A machine table 1,200 mm wide overhangs its cabinet by 150 mm at the front. We need a skin that hides the frame under that overhang, at the front and round both ends, flush with the table's edges; 120 a year. Heights are from the floor, widths from the centre. The table's underside is at 635 mm, and a frame tube runs behind the front from 596 mm up to it. A drawer with its hangers passes from 500 mm left to 144 mm right, between 541 and 596 mm, and its front overlaps the opening. A recessed button box needs 200 to 524 mm right, up to 596 mm. A hook for a hand pendant of about 0.6 kg is held by two M3 screws into the tube, at 620 mm, 11 mm apart about 561 mm left.

A single U of 2 mm DC01 covers all three sides: 1,200 mm across, 100 mm high, with a 150 mm return folded at each end back to the cabinet. Two bends leave no corner seams to grind.

Both openings are cut from the lower edge and stop at 596 mm, the underside of the tube. The strip left above them is only 39 mm high, but it lies against the tube along its whole length and is welded there, so it cannot buckle. The drawer opening is 646 mm wide, 1 mm more than the hangers at each side, and the drawer's front hides its edges.

The pendant hangs from the tube, not from this sheet, so the two hook holes are plain 3.4 mm clearance. Hands reach under here, so all cut edges are brushed by 0.2 mm before coating.

CAD program (FreeCAD, mm):

```python
"""Apron."""

import FreeCAD as App
import Part
from FreeCAD import Vector
from math import sqrt

TABLE_W, TABLE_Y, TABLE_T, TABLE_Z = 1200, (-500, 550), 15, 650
BRUSHED = 0.2
TOP_H = 40
FACING = 1  # the top of the frame is faced after welding
CABINET_Y = (-350, 400)
FRAME_TOP = TABLE_Z - TABLE_T
FRAME_UNDER = FRAME_TOP + FACING - TOP_H
APRON_T, APRON_Z = 2, 535
DRAWER_X = -178
TRAY_W = 610
SLIDE_T = 13
HANGER_T = 4
DRAWER_GAP = TRAY_W / 2 + SLIDE_T + HANGER_T + 1
BOX_X = (200, 524)
HOOK_X = -561
HOOK_Z = (560, 628)
HOOK_BOLTS = 11
CLEARANCE = {3: 3.4, 4: 4.5, 5: 5.5, 6: 6.6, 8: 9, 10: 11}  # ISO 273
RIGHT = Vector(1, 0, 0)
BACK = Vector(0, 1, 0)
SIDES = (-1, 1)


def about(middle, width):
    return middle - width / 2, middle + width / 2


def block(x, y, z):
    """A box between limits; a single number is a width about zero."""
    spans = [s if isinstance(s, tuple) else about(0, s) for s in (x, y, z)]
    return Part.makeBox(*(s[1] - s[0] for s in spans), Vector(*(s[0] for s in spans)))


def screw_holes(points, way, m, depth):
    """Clearance holes."""
    return [Part.makeCylinder(CLEARANCE[m] / 2, depth, p, way) for p in points]


def fold(a, b, out, way, leg, t):
    """A square bend (inside radius t) and its flange along the outer corner a to b; the sheet runs toward out and ends 2 t short."""
    def at(u, v):
        return a + out * u + way * v

    def bend(r):
        k = r / sqrt(2)
        return Part.Arc(at(-2 * t, 2 * t - r), at(-2 * t + k, 2 * t - k), at(-2 * t + r, 2 * t)).toShape()

    section = Part.Wire([
        bend(2 * t),
        *Part.makePolygon([at(0, 2 * t), at(0, leg), at(-t, leg), at(-t, 2 * t)]).Edges,
        bend(t),
        Part.LineSegment(at(-2 * t, t), at(-2 * t, 0)).toShape(),
    ])
    return Part.Face(section).extrude(b - a)


def break_cut_edges(sheet, t, size):
    """Chamfers both rims of each cut face of a sheet t thick; a size of 0 leaves it as the laser does."""
    across = lambda edge: abs(edge.Length - t) < 1e-4
    if not size:
        return sheet
    rims = [e for face in sheet.Faces if any(map(across, face.Edges)) for e in face.Edges if not across(e)]
    return sheet.makeChamfer(size, rims)


HOOK_SCREWS = [(x, HOOK_Z[1] - 8) for x in about(HOOK_X, HOOK_BOLTS)]


def make_apron(edge=BRUSHED):
    t = APRON_T
    sheet = block(TABLE_W - 4 * t, (0, t), (APRON_Z, FRAME_TOP))
    for s in SIDES:
        a, b = Vector(s * TABLE_W / 2, 0, APRON_Z), Vector(s * TABLE_W / 2, 0, FRAME_TOP)
        sheet = sheet.fuse(fold(a, b, RIGHT * s, BACK, CABINET_Y[0] - TABLE_Y[0], t))
    sheet = sheet.removeSplitter()
    sheet = sheet.cut([
        block(about(DRAWER_X, 2 * DRAWER_GAP), (0, t), (APRON_Z, FRAME_UNDER)),
        block(BOX_X, (0, t), (APRON_Z, FRAME_UNDER)),
        *screw_holes([Vector(x, 0, z) for x, z in HOOK_SCREWS], BACK, 3, t),
    ]).removeSplitter()
    return break_cut_edges(sheet, t, edge)


result = make_apron()
Part.show(result)
```
